- Upper arm of a 50 kg robot, held on one side; 400 a year, in splashes and dust.
- Datum: J2 axis. z runs to J3 at 1,170 mm; y along the axes.
- J2 reducer: face at y = 208, Ø250 spigot, twelve M16 on Ø200, 8 mm pin at x = 100.
- J3 reducer: face at y = 158, Ø170 spigot, twelve M12 on Ø136, 8 mm pin at x = 68.
- Screws enter from the far side. The elbow's stop lug sweeps to y = 196, 140 to 186 mm from J3.
- Shoulder buffers, 60 × 40, centred 222 mm from J2 at y = 138, meet the arm 25 mm either side of its middle, leaning 3°.
- Carry two 20 mm thick buffers for J3, 150 mm from it at y = 174, on lines 30° either side of the middle; faces 24 mm outside these, leaning 3°.
- Carry a 40 mm conduit on the far side.
- Peak torques: J2 10,500 N m, J3 4,000; stops take double.

The arm must be stiff, and its two reducer faces lie 50 mm apart in y. Ductile iron, sand cast round one long core, gives a closed box with both hubs in one piece. The core rests in the hubs and in an oval hole in the flat near face.

At 650 mm from J2 the box is 214 × 112 mm with 9 mm walls. J2's peak torque brings about 40 MPa there, so stiffness governs, not strength.

The hub floors are 25 mm thick round the screws at J2 and 23 at J3; spot faces leave 22 and 20 under the heads. Openings of Ø240 and Ø164 in the far side let a fitter drive the screw circles, and sheet covers close them.

The J2 stop lug is 58 × 50 mm at its root. Twice the peak torque is 21,000 / 0.222 = 95 kN, which bends it with about 210 MPa. Its flanks carry 3° of draft, and so meet the leaning buffers flat. Two more lugs carry the J3 buffers. Two milled pads on the far side take the conduit's clamps.

The model, in CadQuery:

```python
"""Upper arm."""

import math
import cadquery as cq

ARM_L = 1170                    # J2 to J3
NEAR = (0, -1, 0)
FAR = (0, 1, 0)
CENTRE = ((0, 0),)
DRAFT, STOCK = 1.5, 3           # sand castings: degrees, and stock on machined faces
LEAD = 1                        # lead-in chamfer of seats
PITCH = {3: 0.5, 4: 0.7, 5: 0.8, 6: 1, 8: 1.25, 10: 1.5, 12: 1.75, 16: 2}
CLEAR = {3: 3.4, 4: 4.5, 5: 5.5, 6: 6.6, 8: 9, 10: 11, 12: 13.5, 16: 17.5}
SPOT = {4: 8, 5: 10, 6: 11, 8: 15, 10: 18, 12: 20, 16: 26}
FINE = {8: 1, 12: 1.5, 14: 1, 16: 1.5, 20: 1, 25: 1.5, 32: 1.5, 50: 1.5}     # threads of plugs, glands and fittings
PLUG_M = 8
PLUG_L = 8
ZERO_D, ZERO_DEPTH = 6, 8       # reamed on both sides of every axis; a two-pin gauge enters the pair only at the axis's zero
BUFFER_L = 60
BUFFER_W = 40
BUFFER_H = 20
BUFFER_SCREWS = ((-15, 0), (15, 0))
LUG_DRAFT = 3

# cycloidal reducers: the carrier's face above the case's seat, and its rim, bolt circle and dowel
REDUCER_2 = dict(face=73, out_d=250, out_pcd=200, out_n=12, out_m=16, dowel=8)
REDUCER_3 = dict(face=58, out_d=170, out_pcd=136, out_n=12, out_m=12, dowel=8)
J2_SEAT_Y = 135
J2_LUG_Y = 138
ARM_NEAR, ARM_PART_Y, ARM_WALL = 202, 216, 9
BEAM = [(-40, 140, 272), (40, 160, 298), (120, 150, 326), (220, 122, 344), (330, 110, 342), (480, 107, 328), (650, 107, 314), (870, 106, 301),
        (1030, 106, 288), (1170, 104, 256)]     # place, half width, far face
HUB2_R, HUB2_Y, HUB2_FLOOR, HUB2_COVER_Y, HUB2_MOUTH = 187, 200, 230, 286, 120
HUB3_R, HUB3_Y, HUB3_FLOOR, HUB3_COVER_Y, HUB3_MOUTH = 115, 150, 178, 260, 82
OVAL_Z, OVAL_L, OVAL_W, OVAL_T = 634, 124, 66, 5
ARM_LUG_Z, ARM_LUG_W, ARM_LUG_Y = 222, 58, 206  # the J2 stop lug: place, and width and place of its root
J3_BUFFER_R = 150
J3_BUFFER_Y = 174
J3_BUFFER_OUT = 24
J3_LUG_TURN = 30
CLAMP_PADS = [(300, 348), (880, 305)]           # conduit clamps: place, face
J3_SEAT_Y = 100


def facing(way, x=0, y=0, z=0, turn=0):
    """A work plane at a point, looking one way along y, turned about its normal."""
    return cq.Plane((x, y, z), (1, 0, 0), way).rotated((0, 0, turn))


def moved(plane, x=0, y=0, z=0):
    return cq.Plane(plane.toWorldCoords((x, y, z)), plane.xDir, plane.zDir)


def flipped(plane, z=0):
    return cq.Plane(plane.toWorldCoords((0, 0, z)), plane.xDir, plane.zDir * -1)


def radial(axis, r, z, turn):
    """A work plane that looks outward from an axis."""
    side = axis.rotated((0, 0, turn))
    return cq.Plane(side.toWorldCoords((r, 0, z)), side.zDir * -1, side.xDir)


def polar(r, angle):
    return r * math.cos(math.radians(angle)), r * math.sin(math.radians(angle))


def circle(pcd, n, start=0):
    return [polar(pcd / 2, start + 360 * k / n) for k in range(n)]


def corners(points):
    """For points (x, y) or (x, y, radius): each corner as one point, or as the three points of its arc."""
    out = []
    for before, p, after in zip([points[-1], *points], points, [*points[1:], points[0]]):
        c = cq.Vector(*p[:2])
        if len(p) == 2:
            out.append([c])
            continue
        a, b = (cq.Vector(*before[:2]) - c).normalized(), (cq.Vector(*after[:2]) - c).normalized()
        half = math.acos(a.dot(b)) / 2
        leg = p[2] / math.tan(half)
        out.append([c + a * leg, c + (a + b).normalized() * (p[2] / math.sin(half) - p[2]), c + b * leg])
    return out


def outline(plane, *points):
    """A polygon whose corners may be rounded."""
    sketch = cq.Workplane(plane)
    for k, spot in enumerate(corners(points)):
        x, y = spot[0].x, spot[0].y
        sketch = sketch.lineTo(x, y) if k else sketch.moveTo(x, y)
        if len(spot) == 3:
            sketch = sketch.threePointArc((spot[1].x, spot[1].y), (spot[2].x, spot[2].y))
    return sketch.close()


def oblong(plane, x0, x1, y0, y1, r):
    return outline(plane, (x0, y0, r), (x1, y0, r), (x1, y1, r), (x0, y1, r))


def square(plane, w, h, r):
    return oblong(plane, -w / 2, w / 2, -h / 2, h / 2, r)


def turned(plane, *points, start=37):
    """Revolves a profile of (r, z) about the plane's normal."""
    side = plane.rotated((0, 0, start)).rotated((90, 0, 0))
    return outline(side, *points).revolve(360, (0, 0, 0), (0, 1, 0))


def beam_section(z, half, far, wall=0):
    """The upper arm across z: a flat near face, sides drafted from the parting, and a rounded far face."""
    lean = math.tan(math.radians(DRAFT + 0.5))
    w, near, far = half - wall, ARM_NEAR + wall, far - wall
    small, large = 12 - wall / 2, 30 - wall
    side = [(w, near, small), (w - lean * (far - near), far, large)]
    return outline(cq.Plane((0, 0, z), (1, 0, 0), (0, 0, 1)), *side, *[(-x, y, r) for x, y, r in side[::-1]]).val()


def holes(at, points, d, depth, kind="drill", through=0):
    """kind: drill, ream, tap or port (a fine thread that breaks into a room). through: the drill's whole depth."""
    r = d / 2
    if kind in ("tap", "port"):
        pitch = FINE[d] if kind == "port" else PITCH[d]
        drill = round(d - pitch + 0.01, 1)
        drilled = through or depth + 3 * pitch
    else:
        drill = d - 0.2 * (kind == "ream")
        drilled = through or depth + 1.5 * (kind == "ream")
    core = drill / 2
    step = [(r, -depth), (core, -depth)] if core < r and drilled > depth else []
    edge = core if step else r
    point = 0.3 * drill if kind == "port" else 0      # where it breaks into a room, the drill's point marks the far wall
    tool = turned(cq.Plane.XY(), (0, 0.5), (r, 0.5), *step, (edge, -drilled), (0, -drilled - point), start=0).val()
    return cq.Workplane(at).pushPoints(points).eachpoint(lambda loc: tool.moved(loc), True)


def machine(part, tools):
    """Cuts the tools out of the part."""
    return part.cut(cq.Workplane().newObject([solid for tool in tools for solid in tool.vals()]), clean=False)


def carrier_recess(at, reducer, recess):
    """The H7 recess of a reducer's carrier."""
    r = reducer["out_d"] / 2
    return turned(at, (0, 0), (r, 0), (r, recess - LEAD), (r + LEAD, recess), (0, recess), start=0)


def carrier_holes(at, reducer, wall):
    """Bolt circle with spot faces behind, and the hole of the diamond pin that clocks the carrier."""
    pcd, n, m, dowel = (reducer[k] for k in ("out_pcd", "out_n", "out_m", "dowel"))
    bolts = circle(pcd, n, 180 / n)
    return [holes(at, bolts, CLEAR[m], wall + STOCK + 2),
            cq.Workplane(flipped(at, -wall)).pushPoints(bolts).circle(SPOT[m] / 2).extrude(STOCK + 1),
            holes(at, [polar(pcd / 2, 0)], dowel, dowel * 1.5, "ream")]


def grease_ports(at, points, wall):
    """The plane lies 1 above the cast face."""
    return holes(at, points, PLUG_M, PLUG_L + 4 if wall > 18 else wall - 1.5, "port", wall)


def zero_hole(at):
    return holes(at, CENTRE, ZERO_D, ZERO_DEPTH, "ream", ZERO_DEPTH)


J2_OUT = facing(NEAR, y=J2_SEAT_Y + REDUCER_2["face"])
J3_OUT = facing(NEAR, 0, J3_SEAT_Y + REDUCER_3["face"], ARM_L)
HUB2, HUB3 = facing(FAR), facing(FAR, z=ARM_L)
ARM_FACE = facing(NEAR, y=ARM_NEAR)
OVAL = facing(NEAR, 0, ARM_NEAR, OVAL_Z, 90)
J3_LUGS = [(facing(NEAR, 0, ARM_NEAR + 12, ARM_L, -90 + side * J3_LUG_TURN), side) for side in (-1, 1)]
J3_LUG_FLANK = J3_BUFFER_OUT - BUFFER_H + (ARM_NEAR + 12 - J3_BUFFER_Y) * math.tan(math.radians(LUG_DRAFT))       # at the lug's root
J3_BUFFER_SEATS = [moved(at, J3_BUFFER_R, side * (J3_BUFFER_OUT - BUFFER_H), at.origin.y - J3_BUFFER_Y).rotated((side * (LUG_DRAFT - 90), 0, 0))
                   for at, side in J3_LUGS]


def arm_outside():
    inside = moved(ARM_FACE, z=-4)
    p = (
        cq.Workplane(obj=cq.Solid.makeLoft([beam_section(*row) for row in BEAM]))
        .union(turned(HUB2, (0, HUB2_Y - STOCK), (HUB2_R - 0.6, HUB2_Y - STOCK), (HUB2_R, ARM_PART_Y), (HUB2_R - 1, 236, 40),
                      (158, HUB2_COVER_Y + STOCK, 16), (0, HUB2_COVER_Y + STOCK)))
        .union(turned(HUB3, (0, HUB3_Y - STOCK), (HUB3_R - 2, HUB3_Y - STOCK), (HUB3_R, ARM_PART_Y),
                      (HUB3_R - 1.5, HUB3_COVER_Y + STOCK, 8), (0, HUB3_COVER_Y + STOCK)))
        .union(square(facing(NEAR, 0, ARM_LUG_Y, ARM_LUG_Z), ARM_LUG_W, BUFFER_W + 10, 6)
               .extrude(ARM_LUG_Y - J2_LUG_Y + BUFFER_L / 2, taper=LUG_DRAFT))         # J2 stop lug
        .union(outline(moved(inside, y=ARM_LUG_Z), (-84, -62, 12), (84, -62, 12), (70, 46, 24), (-70, 46, 24)).extrude(9, taper=30))
    )
    for at, side in J3_LUGS:                                                           # J3 stop lugs
        lug = oblong(at, 100, J3_BUFFER_R + BUFFER_L / 2 + 6, *sorted((side * J3_LUG_FLANK, side * -34)), 5)
        p = p.union(lug.extrude(at.origin.y - HUB3_Y - 2, taper=LUG_DRAFT))
    p = p.union(square(moved(inside, 80, 408), 26, 58, 10).extrude(10, taper=15))      # pad for a cable clip
    for z, y in CLAMP_PADS:
        p = p.union(square(facing(FAR, 0, y - 14, z), 96, 44, 12).extrude(14 + STOCK, taper=10))
    return p


def arm_room():
    rows = [(120, 120, 326), *BEAM[3:-1], (1100, 105, 274)]
    p = cq.Workplane(obj=cq.Solid.makeLoft([beam_section(*row, ARM_WALL) for row in rows]))
    for hub, r, y in ((HUB2, HUB2_MOUTH + 32, HUB2_COVER_Y - 14), (HUB3, HUB3_MOUTH + 31, HUB3_COVER_Y - 14)):       # walls round the cover seats
        p = p.cut(turned(hub, (0, y), (r - 6, y), (r, y + 6), (r + 4, 360), (0, 360)))
    p = p.cut(turned(HUB2, (0, 190), (205, 190), (205, ARM_NEAR + ARM_WALL - 2), (172, HUB2_FLOOR + STOCK + 2), (0, HUB2_FLOOR + STOCK + 2)))
    floor = HUB2_FLOOR + STOCK
    p = p.union(turned(HUB2, (0, floor), (168, floor, 8), (148, HUB2_COVER_Y - 14, 8), (HUB2_MOUTH, HUB2_COVER_Y - 14), (HUB2_MOUTH, 340), (0, 340)))
    floor = HUB3_FLOOR + STOCK
    p = p.union(turned(HUB3, (0, floor), (HUB3_R - 13, floor, 8), (HUB3_R - 13, HUB3_COVER_Y - 14, 8), (HUB3_MOUTH, HUB3_COVER_Y - 14),
                       (HUB3_MOUTH, 330), (0, 330)))
    return p.union(cq.Workplane(moved(OVAL, z=-20)).slot2D(OVAL_L - 12, OVAL_W - 12).extrude(50))


def arm_recess(at, reducer, relief):
    """A cast recess for a carrier, sunk further in the middle for its grease."""
    r = reducer["out_d"] / 2 - STOCK
    return turned(at, (0, -6), (relief - 6, -6, 3), (relief, STOCK), (r, STOCK), (r + 0.3, 14), (0, 14))


HUB2_COVER, HUB3_COVER = moved(HUB2, z=HUB2_COVER_Y), moved(HUB3, z=HUB3_COVER_Y)
CLAMP_SEATS = [facing(FAR, 0, y, z) for z, y in CLAMP_PADS]
CLAMP_HOLES = ((-34, 0), (34, 0))

ARM_FACES = [
    # hub faces and carrier recesses
    cq.Workplane(facing(NEAR, y=HUB2_Y)).circle(HUB2_R + 3).extrude(STOCK + 4),
    carrier_recess(J2_OUT, REDUCER_2, J2_OUT.origin.y - HUB2_Y),
    cq.Workplane(facing(NEAR, 0, HUB3_Y, ARM_L)).circle(HUB3_R + 3).extrude(STOCK + 1),
    carrier_recess(J3_OUT, REDUCER_3, J3_OUT.origin.y - HUB3_Y),
    # cover seats
    cq.Workplane(HUB2_COVER).circle(HUB2_MOUTH + 22).extrude(50),
    cq.Workplane(HUB3_COVER).circle(HUB3_MOUTH + 21).extrude(30),
    # clamp pads
    *[square(at, 106, 52, 10).extrude(STOCK + 1) for at in CLAMP_SEATS],
    # oval seat
    square(moved(OVAL, z=-OVAL_T), OVAL_L, OVAL_W, OVAL_W / 2 - 1).extrude(OVAL_T + 1),
]

ARM_HOLES = [
    *carrier_holes(J2_OUT, REDUCER_2, HUB2_FLOOR - J2_OUT.origin.y),
    *carrier_holes(J3_OUT, REDUCER_3, HUB3_FLOOR - J3_OUT.origin.y),
    # cover screws
    holes(HUB2_COVER, circle(2 * HUB2_MOUTH + 20, 8, 22.5), 5, 8, "tap"),
    holes(HUB3_COVER, circle(2 * HUB3_MOUTH + 20, 6), 5, 8, "tap"),
    grease_ports(moved(HUB2, z=HUB2_FLOOR + STOCK + 1), circle(90, 4, 45), 24),
    grease_ports(moved(HUB3, z=HUB3_FLOOR + STOCK + 1), circle(56, 2), 22),
    # clamp screws
    *[holes(at, CLAMP_HOLES, 6, 18, "tap", 21) for at in CLAMP_SEATS],
    # buffer screws
    *[holes(at, BUFFER_SCREWS, 6, 13, "tap") for at in J3_BUFFER_SEATS],
    zero_hole(radial(HUB2, HUB2_R, HUB2_Y + 12, -30)),
    zero_hole(radial(HUB3, HUB3_R - 1, HUB3_Y + 15, -30)),
    # clip holes
    holes(moved(ARM_FACE, 80, 408, 6), ((0, -16), (0, 16)), 8, 9, "tap"),
]

arm = (
    arm_outside()
    .cut(arm_room())
    .cut(arm_recess(J2_OUT, REDUCER_2, 70))
    .cut(arm_recess(J3_OUT, REDUCER_3, 46))
)
arm = machine(arm, ARM_FACES)
result = machine(arm, ARM_HOLES)
```
